Pupils race a small solar car with a panda theme, and this figure must read as a panda's head from the front by outline alone, since they paint the markings themselves. It stands upright across a deck 101.6 mm wide and 4.8 mm thick, in a through slot 3.4 mm wide with 40 mm of straight length. A sloping solar panel passes 42.7 mm above the deck at this place. It carries no load except knocks from hands; 3,000 a year.

The outline does all the work, so a flat sheet is enough. Plywood of 3 mm suits the slot, with 0.4 mm to spare for paint and uneven thickness. Its crossed layers also keep the ears from splitting off along the grain, as they could in solid wood. A laser cuts the whole contour in one pass.

The head is a half round, 76 mm wide and 40 mm high, which leaves 2.7 mm under the panel. Two round ears of 13 mm stand about 8 mm proud of it, enough to show as ears.

A tenon 40 mm wide and 4.5 mm long ends just short of the deck's underside. Its lower corners are cut off by 0.3 mm to find the slot.

CAD program (CadQuery, mm):

```python
"""Head. The panda's head: a half round with two ears, and a tenon below.

Drawn lying flat: y counts up from the deck's upper face, also for EAR_Z, and z runs through the sheet.
"""

import math

import cadquery as cq

HEAD_W = 76
HEAD_H = 40
HEAD_T = 3
EAR_D, EAR_X, EAR_Z = 13, 29, 28.5
HEAD_TENON_W = 40
TENON_L = 4.5
LEAD_IN = 0.3

half_base = math.sqrt((HEAD_W / 2) ** 2 - (HEAD_H - HEAD_W / 2) ** 2)

head = (
    cq.Workplane("XY")
    .moveTo(-half_base, 0)
    .threePointArc((0, HEAD_H), (half_base, 0))
    .close()
    .extrude(HEAD_T)
)

ear = cq.Workplane("XY").center(-EAR_X, EAR_Z).circle(EAR_D / 2).extrude(HEAD_T)

tenon = (
    cq.Workplane("XY")
    .polyline([
        (-HEAD_TENON_W / 2, 0),
        (-HEAD_TENON_W / 2, LEAD_IN - TENON_L),
        (LEAD_IN - HEAD_TENON_W / 2, -TENON_L),
        (HEAD_TENON_W / 2 - LEAD_IN, -TENON_L),
        (HEAD_TENON_W / 2, LEAD_IN - TENON_L),
        (HEAD_TENON_W / 2, 0),
    ])
    .close()
    .extrude(HEAD_T)
)

result = head.union(ear).union(ear.mirror("YZ")).union(tenon)
```
